A welder sets the tilt of a positioner by a dial, and needs a fixed mark to read it against, to about one degree.

The dial is a flat ring on a turning gear, between radii 198 and 218 mm. Its lines, one every 2°, run from radius 200 to 210, and those at every 10° to 216. Beside it stands a fixed wall, 15 mm thick, with a level top edge. The dial's face is 27.5 mm from the middle of that edge. Two M4 threads, 18 mm apart and 10 deep, run down into the edge, on its middle line; the point halfway between them is level with the dial's radius 207. At zero tilt the dial's zero line lies 1 mm above the edge, and slopes 9° to it.

There is no load beyond a careless glove. Spatter and dust are normal. 100 a year.

At radius 207 one degree is 3.6 mm, so the mark may be the edge of a thin sheet. A 2 mm sheet laid on the wall has its middle 1 mm up, exactly on the zero line, and covers about half a degree.

It reaches 24.5 mm from the screws' line toward the dial and leaves a 3 mm gap, so that the gear turns freely. From 30 mm wide at the wall it narrows to a 3 mm tip: the dial's lines slope 9° to it, and across 3 mm that makes only 0.5 mm of difference.

The foot covers the wall's full 15 mm. Two 4.5 mm holes, 18 apart, take the M4 screws and keep it from swivelling. Corners are rounded by 1 mm for gloves.

Aluminium 5052 doesn't rust and needs no paint, which would blur the edge. The shape is flat, so it is laser-cut, then tumbled.

The model, in CadQuery:

```python
"""Pointer."""

import cadquery as cq

CLEAR = {3: 3.4, 4: 4.5, 5: 5.5, 6: 6.6, 8: 9, 10: 11, 12: 13.5}
TABLE_X = -23
CRADLE_HALF = 395
SECTOR_W = 30
SPACER_T = 20
SCALE_T = 1
POINTER_W = 30
POINTER_T = 2
POINTER_PITCH = 18
BRACKET_IN = 443
BEARING_PLATE_T = 15
SECTOR_X = TABLE_X + CRADLE_HALF + SPACER_T
POINTER_LEN = BRACKET_IN + BEARING_PLATE_T - SECTOR_X - SECTOR_W - SCALE_T - 3


back, half = BEARING_PLATE_T / 2, POINTER_W / 2
pointer = (
    cq.Workplane("XY")
    .polyline([(back, -half), (back, half), (-back, half), (back - POINTER_LEN, 1.5), (back - POINTER_LEN, -1.5), (-back, -half)])
    .close()
    .extrude(POINTER_T)
    .edges("|Z")
    .fillet(1)
    .faces(">Z")
    .workplane(origin=(0, 0, 0))
    .pushPoints([(0, s * POINTER_PITCH / 2) for s in (-1, 1)])
    .hole(CLEAR[4])
)

result = pointer
```
